Top of a robot's vacuum chamber; it also carries fan, battery and main board. Origin: fan axis, on the pane. Chamber wall: centreline 68x242, corners R 10, rim z 51.2, under 1.5 mm foam squeezed to 1. Six 6 mm bosses end at z 52.6: (−27, 38), (27, −38), (±24.5, ±113.5). The 64 mm impeller's plate lies at z 56; its eye ring, 24/26.6 mm, hangs to z 54.6. Fan hood: z 62, four fixings on R 41 at 45°, sealing at R 35. Battery: 57.6x52x14.4, y 79, on 2 mm foam squeezed to 1.4; strap fixings x ±32.6, z 69.8. Board: z 60, holes (±31, −105 and −55). Sensor hose: 2 mm bore, (−18, −41). Below, gear cases reach z 47 within x ±12, 44 beyond; 27.7 mm motors lie at x ±18.5, z 36.5. Suction 5.8 kPa. V-0. 100,000 yearly.

One V-0 ABS moulding, 1.8 mm thick, replaces a lid and three brackets. Suction pulls it down with 0.0058 x 68 x 242 = 95 N. Along each side the fixings stand up to 152 mm apart, so 7 mm deep beams run underneath and keep the foam squeezed between them.

The boss at (−27, 38) sits in a round seat and fixes the lid. The other five sit in slots, so that unlike shrinkage of lid and chassis can't jam it.

On top, two lips stand inside and outside the impeller's eye ring with 0.25 mm each side, a labyrinth that limits air running back. A round wall at R 34.5 takes the fan hood's seal. Four 6 mm bosses rise 0.6 mm into the hood to centre it. The battery lies in a 7 mm high pocket with rounded corners. A hollow 3 mm nipple takes the hose.

CAD program (FreeCAD, mm):

```python
"""Plenum lid. Closes the vacuum chamber, and carries the fan's bowl, the battery's pocket and the main board."""

import math
import FreeCAD as App
import Part
from FreeCAD import Vector

FLOOR_Z = 18
HEIGHT = 93
DRAFT, GAP = 0.6, 0.15  # least draft in degrees; room round what is let in
ROOT_R, RIB_R = 0.8, 0.4  # inside corners: of walls and bosses, and of thin ribs
BOSS_D, PILOT_D, CLEAR_D = 6, 2.3, 3.2  # for 2.9 thread-forming screws
SMALL_BOSS_D = 4.8
SMALL_PILOT_D = 1.75
PLENUM_X, PLENUM_Y, PLENUM_CORNER = 34, 121, 10  # middle of the wall
LID_Z, LID_T, LID_OVER, LID_SEAT = 54, 1.8, 2.6, 0.4
GASKET_GAP = 1
LID_MIDDLE = [(s * -27, s * 38) for s in (1, -1)]  # these two bosses place the lid, in a round seat and a slot
LID_ENDS = [(sx * 24.5, sy * 113.5) for sx in (-1, 1) for sy in (-1, 1)]
SLIDE, END_SLIDE = 0.6, 1  # travel in the lid's slots, which takes up unlike shrinkage
LID_RIB_YS, LID_BEAM_X, LID_BEAM_H = (62, 96), 31.2, 7
INLET_R, BOWL_R, SHROUD_Z, SHROUD_SCREW_R = 10, 34.5, 62, 41
EYE_R = 12
BLADE_Z = 57.5
PLATE_T = 1.5
EYE_T = 1.3
EYE_GAP = 0.25
EAR_SEAT = 0.6
NIPPLE_AT, NIPPLE_D, NIPPLE_Z = (-18, -41), 3, 60  # for the pressure hose
BATTERY_Y, BATTERY_L, CELL_D, CELLS = 79, 52, 14.4, 4  # 14500 cells in a sleeve
BATTERY_Z = 55.4
STRAP_X = 32.6
MAIN_Y = -80
MAIN_Z = 60
MAIN_HOLES = [(x, y) for x in (-31, 31) for y in (-25, 25)]
ORIGIN = [(0, 0)]


def lean(height, draft=DRAFT):
    return abs(height) * math.tan(math.radians(draft))


def polar(r, count, start=0):
    return [(r * math.cos(a), r * math.sin(a)) for a in (math.radians(start + 360 * k / count) for k in range(count))]


def peg(points, root, tip, d, draft=DRAFT):
    """Round bosses or cored holes from root to tip: d across at the tip, wider at the root by the draft."""
    radii = (d / 2 + lean(tip - root, draft), d / 2)[:: 1 if tip > root else -1]
    return [Part.makeCone(radii[0], radii[1], abs(tip - root), Vector(x, y, min(root, tip))) for x, y in points]


def bore(points, start, end, d):
    """Holes without draft: short ones, seats and pin holes."""
    return [Part.makeCylinder(d / 2, abs(end - start), Vector(x, y, min(start, end))) for x, y in points]


def pilot(points, mouth, bottom, d):
    """Cored holes for thread-forming screws: d at the mouth, drafted, with a lead-in."""
    holes = peg(points, mouth, bottom, d - 2 * lean(bottom - mouth))
    return holes + peg(points, mouth, mouth + math.copysign(0.4, bottom - mouth), d - 0.1, 40)


def slot(at, toward, travel, d, start, end):
    """A slot d wide that points at another place."""
    middle = Vector(at[0], at[1], start)
    along = Vector(toward[0] - at[0], toward[1] - at[1], 0)
    along.normalize()
    side = Vector(-along.y, along.x, 0) * (d / 2)
    a, b = middle - along * (travel / 2), middle + along * (travel / 2)
    outline = Part.Wire([
        Part.makeLine(a - side, b - side),
        Part.Arc(b - side, b + along * (d / 2), b + side).toShape(),
        Part.makeLine(b + side, a + side),
        Part.Arc(a + side, a - along * (d / 2), a - side).toShape(),
    ])
    return Part.Face(outline).extrude(Vector(0, 0, end - start))


def cove(shape, feature, z, radius=ROOT_R):
    """Rounds the inside corners in which the feature stands on the face at z."""
    box = feature.BoundBox
    box.enlarge(0.2)
    corners = [e for e in shape.Edges if abs(e.CenterOfMass.z - z) < 0.01 and box.isInside(e.BoundBox)]
    return shape.makeFillet(radius, corners)


def oblong(at, w, h, z, r=0):
    x, y = at
    u, v = w / 2, h / 2
    if not r:
        corners = [(-u, -v), (u, -v), (u, v), (-u, v), (-u, -v)]
        return Part.makePolygon([Vector(x + i, y + j, z) for i, j in corners])
    i, j = u - r, v - r
    up = Vector(0, 0, 1)
    return Part.Wire([
        Part.makeLine(Vector(x - i, y - v, z), Vector(x + i, y - v, z)),
        Part.makeCircle(r, Vector(x + i, y - j, z), up, 270, 360),
        Part.makeLine(Vector(x + u, y - j, z), Vector(x + u, y + j, z)),
        Part.makeCircle(r, Vector(x + i, y + j, z), up, 0, 90),
        Part.makeLine(Vector(x + i, y + v, z), Vector(x - i, y + v, z)),
        Part.makeCircle(r, Vector(x - i, y + j, z), up, 90, 180),
        Part.makeLine(Vector(x - u, y + j, z), Vector(x - u, y - j, z)),
        Part.makeCircle(r, Vector(x - i, y - j, z), up, 180, 270),
    ])


def bar(at, w, h, root, tip, r=0):
    """A rib, pad or pocket from root to tip: w x h at the tip, larger at the root by the draft."""
    more = lean(tip - root)
    return Part.makeLoft([oblong(at, w + 2 * more, h + 2 * more, root, r and r + more), oblong(at, w, h, tip, r)], True, True)


def rib(at, w, h, root, tip):
    """A drafted rib that hangs from root, w x h at the tip, with a fillet at the root."""
    foot = Part.Face(oblong(at, w + 4 * RIB_R, h + 4 * RIB_R, root)).extrude(Vector(0, 0, 0.2))
    one = bar(at, w, h, root, tip)
    return cove(foot.fuse(one), one, root, RIB_R)


def spokes(count, inner, outer, thickness, root, tip, start=0):
    """Radial ribs between two radii."""
    one = bar(((inner + outer) / 2, 0), outer - inner, thickness, root, tip)
    return [one.rotated(Vector(0, 0, 0), Vector(0, 0, 1), start + 360 * k / count) for k in range(count)]


def boss(points, root, tip, d):
    """Drafted bosses that stand on root, d across at the tip, with a fillet at the root."""
    edge = d / 2 + lean(tip - root) + ROOT_R + 0.1
    foot = Part.makeCylinder(edge, 0.2, Vector(0, 0, root - 0.2))
    stem = peg(ORIGIN, root, tip, d)[0]
    one = cove(foot.fuse(stem), stem, root)
    return [one.translated(Vector(x, y, 0)) for x, y in points]


def ring(inner, outer, root, tip):
    """A round wall that lies between inner and outer at its tip, drafted on both sides."""
    more = lean(tip - root)
    base = Vector(0, 0, root)
    return Part.makeCone(outer + more, outer, tip - root, base).cut(Part.makeCone(inner - more, inner, tip - root, base))


SHROUD_SCREWS = polar(SHROUD_SCREW_R, 4, 45)
MAIN_SCREWS = [(x, y + MAIN_Y) for x, y in MAIN_HOLES]
STRAP_SCREWS = [(s * STRAP_X, BATTERY_Y) for s in (-1, 1)]
LID_UNDER = LID_Z - LID_T


def plenum_block(more, z, height):
    outline = oblong((0, 0), 2 * (PLENUM_X + more), 2 * (PLENUM_Y + more), z, PLENUM_CORNER + more)
    return Part.Face(outline).extrude(Vector(0, 0, height))


pack = CELLS * CELL_D + 0.6
pocket = bar((0, BATTERY_Y), pack + 2.8, BATTERY_L + 3.4, LID_Z, LID_Z + 7, r=2.4)
pocket = pocket.cut(bar((0, BATTERY_Y), pack, BATTERY_L + 0.6, LID_Z + 7, LID_Z, r=1))

lid = plenum_block(LID_OVER + ROOT_R, LID_UNDER, LID_T)  # trimmed to size once the fillets are on
ribs = [rib((0, s * y), 2 * LID_BEAM_X, 1.2, LID_UNDER, LID_UNDER - 3.6) for s in (-1, 1) for y in LID_RIB_YS]
for s in (-1, 1):  # keep the gasket squeezed between the screws
    ribs.append(rib((s * LID_BEAM_X, 0), 1.2, 2 * (PLENUM_Y - PLENUM_CORNER), LID_UNDER, LID_UNDER - LID_BEAM_H))
    ribs.append(rib((s * (LID_BEAM_X - 0.6), BATTERY_Y), 1.2, SMALL_BOSS_D, LID_UNDER, LID_UNDER - LID_BEAM_H))  # a jog round the strap boss' core
for one in ribs:
    lid = lid.fuse(one).removeSplitter()

bowl = ring(BOWL_R, BOWL_R + 1.4, LID_Z, SHROUD_Z - GASKET_GAP)
lid = cove(lid.fuse(bowl).removeSplitter(), bowl, LID_Z)
lid = cove(lid.fuse(pocket).removeSplitter(), pocket, LID_Z)

# two lips make a labyrinth with the impeller's eye ring
lid = lid.fuse(ring(INLET_R + 0.2, EYE_R - EYE_GAP, LID_Z, BLADE_Z - 0.5))
lid = lid.fuse(ring(EYE_R + EYE_T + EYE_GAP, EYE_R + EYE_T + EYE_GAP + 1.2, LID_Z, BLADE_Z - PLATE_T - 0.4))

for group in (
    spokes(4, BOWL_R + 1, SHROUD_SCREW_R - 2, 1.2, LID_Z, SHROUD_Z - 2.5, 45),
    boss(SHROUD_SCREWS, LID_Z, SHROUD_Z + EAR_SEAT, BOSS_D),
    boss(MAIN_SCREWS, LID_Z, MAIN_Z, SMALL_BOSS_D),
    boss(STRAP_SCREWS, LID_Z, BATTERY_Z + CELL_D, SMALL_BOSS_D),
    boss([NIPPLE_AT], LID_Z, NIPPLE_Z, NIPPLE_D),
):
    lid = lid.fuse(group).removeSplitter()

lid = lid.common(plenum_block(LID_OVER, FLOOR_Z, HEIGHT))

for holes in (
    pilot(SHROUD_SCREWS, SHROUD_Z + EAR_SEAT, LID_Z - 0.4, PILOT_D),
    pilot(MAIN_SCREWS, MAIN_Z, LID_Z, SMALL_PILOT_D),
    pilot(STRAP_SCREWS, BATTERY_Z + CELL_D, BATTERY_Z + CELL_D - 7, SMALL_PILOT_D),
    peg(STRAP_SCREWS, LID_UNDER - LID_BEAM_H, BATTERY_Z + CELL_D - 8.5, 2.2),
    peg([NIPPLE_AT], LID_UNDER, NIPPLE_Z, 1.3),
    peg(ORIGIN, BLADE_Z, LID_UNDER, 2 * INLET_R + 0.5),
):
    lid = lid.cut(holes)

(fixed, guided), start = LID_MIDDLE, LID_UNDER - RIB_R
for d, end in ((CLEAR_D, LID_Z), (BOSS_D + 2 * GAP, LID_UNDER + LID_SEAT)):
    holes = bore([fixed], start, end, d)
    holes.append(slot(guided, fixed, SLIDE, d, start, end))
    for at in LID_ENDS:  # free sideways too
        holes.append(slot(at, fixed, END_SLIDE, d + 2 * GAP, start, end))
    lid = lid.cut(holes)

result = lid.removeSplitter()
Part.show(result)
```
